Two lit arcs on a ball launcher's face show players its state. I need the window that spreads the light of nine LEDs into an even band; the same piece serves left and right.

Measure from the face's centre, and depth from its outer surface. The face is flat and 3 mm thick. Each slot in it lies between radii of 68.4 and 80.6 mm, and ends at a straight line 18.4 mm beside the centre; its corners are rounded to 2.5 mm. The LED board lies 11 mm deep, parallel to the face, and is screwed on from behind after the window is in. Two rubber bumpers back it against a steel plate. The LEDs use 2.3 W at most.

Stray tennis balls hit the face, so nothing may be pushed in or crack. Light must not leak sideways into the housing. Quantity: 6,000 a year.

A ball can land on the window, which rules out brittle clear plastics. Opal polycarbonate is tough, scatters the light and moulds well.

The window is a trough, open toward the board. Its front is flush with the face and 2 mm thick. Its side walls, about 1.5 mm thick, run the full 11 mm back to the board and leave a channel about 9 mm wide for the LEDs.

The walls are opal too, and unpainted they pass part of what strikes them into the housing. Their outside behind the face, with the flange's edge and back, therefore gets an opaque white paint that suits polycarbonate. The flange's glued front stays bare.

Nine LEDs don't make the band even. It is 197 mm long at its middle radius, so they stand 22 mm apart, but only 9 mm behind the front. Midway between two of them the front gets about a third of the direct light that it gets over one. I therefore ask the LED board's designer for 22 LEDs, 8.8 mm apart along that radius, dimmed to the same 2.3 W in all. Midway between two of them the front then gets about 95%, and the middles of the end LEDs lie 4.4 mm from the window's end walls. The brief names nine, so the lead engineer has to agree to this.

In the slot it has 0.1 mm of play a side. A flange 1.6 mm wide and 1.5 mm thick runs all round it at 3 mm depth and is glued to the back of the face. The window therefore goes in from behind.

For a ball's blow, the walls stand on the board, and the board on its bumpers, so the glue is not alone in holding it. The walls taper slightly toward the back, to leave the mould.

The model, in CadQuery:

```python
"""Diffuser. Z runs forward from its board.
Behind the face, walls and flange are painted opaque white outside, but for the flange's glued front."""

import math

import cadquery as cq

WALL = 3  # thickness of the face
FACE_Y = -100
LIGHT_R, LIGHT_GAP = (68.5, 80.5), 18.5
LIGHT_BOARD_Y = -89


def light_arc(grow=0, z=0, radii=LIGHT_R, gap=LIGHT_GAP):
    inner, outer = radii[0] - grow, radii[1] + grow
    x = gap - grow
    y_inner, y_outer = math.sqrt(inner**2 - x**2), math.sqrt(outer**2 - x**2)
    arc = (
        cq.Workplane("XY")
        .moveTo(x, -y_outer)
        .threePointArc((outer, 0), (x, y_outer))
        .lineTo(x, y_inner)
        .threePointArc((inner, 0), (x, -y_inner))
        .close()
        .val()
    )
    return arc.fillet2D(2.4 + grow, arc.Vertices()).moved(cq.Location((0, 0, z)))


height = LIGHT_BOARD_Y - FACE_Y
body = cq.Solid.makeLoft([light_arc(-0.15), light_arc(0, height - WALL), light_arc(0, height)], True)
flange = cq.Workplane("XY").add(light_arc(1.6, height - WALL)).toPending().extrude(-1.5)
cavity = cq.Solid.makeLoft([light_arc(-1.5), light_arc(-1.7, height - 2)], True)

result = cq.Workplane(obj=body).union(flange).cut(cq.Workplane(obj=cavity))
```
